Six identical bearings are wanted for slow shafts on a subsea winch and a hose reel: 72 a year.

Each sits in a 15 mm panel with a 60.4 mm hole, round which there are four M8 threads on a 120 mm circle at 45 degrees. The panel's outer face is the datum. The shaft is 40 mm in diameter. Nothing may stand inside the panel's inner face.

At some places a hydraulic motor is mounted outside, on the same four threads. It has a 140 mm flange and a spigot of 61.9 mm diameter, 18 mm long, and it must be centred on the shaft. Its face may stand up to 40 mm out from the panel.

The worst bearing carries 4.7 kN at 45 rpm. There is no grease, only seawater.

Bearing and motor seat belong in one piece, because the motor must be true to the shaft. Turned in one setting, bore and recess share an axis.

Phosphor bronze stands up to seawater, but as a bearing on a stainless shaft it wants grease. The bore is 40.2 mm, and runs from the panel's inner face to 12 mm outside it, 27 mm in all. Less its chamfer, the pressure is 4,700 / (40 × 26) = 4.5 MPa at 0.09 m/s. That is too much load and too little speed for water to build a film, so bare bronze would rub metal on metal and wear. The bronze is therefore bored to 48 mm and lined with a fabric-reinforced marine composite made to run in water, which is then bored to 40.2 mm in one setting with the recess. The model shows bronze and liner as one solid.

A 60 mm spigot, 15 mm long, fills the panel's hole and ends flush inside. Outside is a flange 140 mm across, like the motor's, and 30.5 mm thick: 12 mm of bearing and an 18.5 mm recess. The recess is 62.04 mm wide, which centres the motor's spigot within 0.07 mm. If it were only as deep as the spigot is long, a spigot slightly over length would hold the motor's flange off its seat, so it is 0.5 mm deeper.

Four plain 9 mm holes let the same threads hold bush and motor together, or the bush alone.

The model, in CadQuery:

```python
"""Shaft bush."""

import math
import cadquery as cq


def ring_of(radius, count, start=0):
    """Points evenly spaced on a circle."""
    turns = [math.radians(start + 360 * k / count) for k in range(count)]
    return [(radius * math.cos(t), radius * math.sin(t)) for t in turns]


CLEAR = {4: 4.5, 6: 6.6, 8: 9, 10: 11, 12: 13.5, 16: 17.5, 20: 22}
HUB_R = 70
MOTOR_SPIGOT = 18
RECESS_DEEP = MOTOR_SPIGOT + 0.5  # the motor's flange seats before its spigot touches the floor
MOTOR_HOLES = ring_of(60, 4, 45)
BEARING_D = 62
BUSH_T = 30.5
SHAFT_D, SHAFT_BUSH_D, SHAFT_BUSH_LONG = 40, 60, 15

# The bore is that of the composite liner, 48 outside, which is drawn as one with the bronze
bore, r, recess = SHAFT_D / 2 + 0.1, SHAFT_BUSH_D / 2, BEARING_D / 2 + 0.02
bush = (
    cq.Workplane("XZ")
    .polyline([
        (bore + 1, -SHAFT_BUSH_LONG),
        (r - 1, -SHAFT_BUSH_LONG),
        (r, 1 - SHAFT_BUSH_LONG),
        (r, 0),
        (HUB_R, 0),
        (HUB_R, BUSH_T),
        (recess + 1, BUSH_T),
        (recess, BUSH_T - 1),
        (recess, BUSH_T - RECESS_DEEP),
        (bore, BUSH_T - RECESS_DEEP),
        (bore, 1 - SHAFT_BUSH_LONG),
    ])
    .close()
    .revolve(360, (0, 0), (0, 1))
)
holes = cq.Workplane("XY").pushPoints(MOTOR_HOLES).circle(CLEAR[8] / 2).extrude(BUSH_T)

result = bush.cut(holes)
```
